This is the upper member of a short welded lattice in the middle of a gantry that spans 8.56 m. Measured from the member's middle, the faces of its end flanges are at 375 mm each way. Below it, posts 50 mm wide are centred at 340 mm and diagonals 30 mm wide meet it at about 270 mm. On its inner side, ties 30 mm high are centred at 290 mm. It carries 7.5 kN of compression, and someone may lean on it with 500 N between the diagonals. It hangs over a wet aisle, and 20 are needed a year.

Compression and a leaning person call for a closed section that can be welded on three sides. I use S235 tube, 50 × 30 × 1.5 mm, with the 50 mm side upright.

Its 225 mm² carry 7.5 kN at 33 MPa. 500 N midway between the diagonals adds 500 × 540 / 4 = 67.5 N m, or 22 MPa. Over the 580 mm between the ties Euler's load sideways is about 210 kN, so buckling does not govern.

The upright side leaves 10 mm above and below the 30 mm ties for their welds. The underside is as wide as the posts are deep.

The tube is sawn square to 750 mm and has no holes, because everything joins it by welding. The end flanges close it but for a 9 mm vent in each, and powder coating follows when the frame is complete.

The model, in build123d:

```python
"""Centre top chord. It lies along z from one end, so its middle is at z = 375; x points up."""

from math import cos, radians, sin
from build123d import *

CHORD = (50, 30, 1.5)
CENTRE_END = 375


def prism(sketch, start, end, plane=Plane.XY, mode=Mode.ADD):
    extrude(plane.offset(start) * sketch, amount=end - start, dir=plane.z_dir, mode=mode)


def slab(width, height, start, end, radius=3, centre=(0, 0), plane=Plane.XY, mode=Mode.ADD):
    with BuildSketch() as face:
        with Locations(centre):
            RectangleRounded(width, height, radius)
    prism(face.sketch, start, end, plane, mode)


def box_tube(section, length, mitre=0, far=None):
    """Rectangular tube from z = 0; both ends are cut parallel, unless the far one has a mitre of its own."""
    width, depth, wall = section
    spare = width if mitre else 0
    slab(width, depth, -spare, length + spare, 2 * wall)
    slab(width - 2 * wall, depth - 2 * wall, -spare, length + spare, wall, mode=Mode.SUBTRACT)
    for z, angle, keep in ((0, mitre, Keep.TOP), (length, far or mitre, Keep.BOTTOM)) if mitre else ():
        split(bisect_by=Plane((0, 0, z), z_dir=(-sin(radians(angle)), 0, cos(radians(angle)))), keep=keep)


with BuildPart() as part:
    box_tube(CHORD, 2 * CENTRE_END)

result = part.part
```
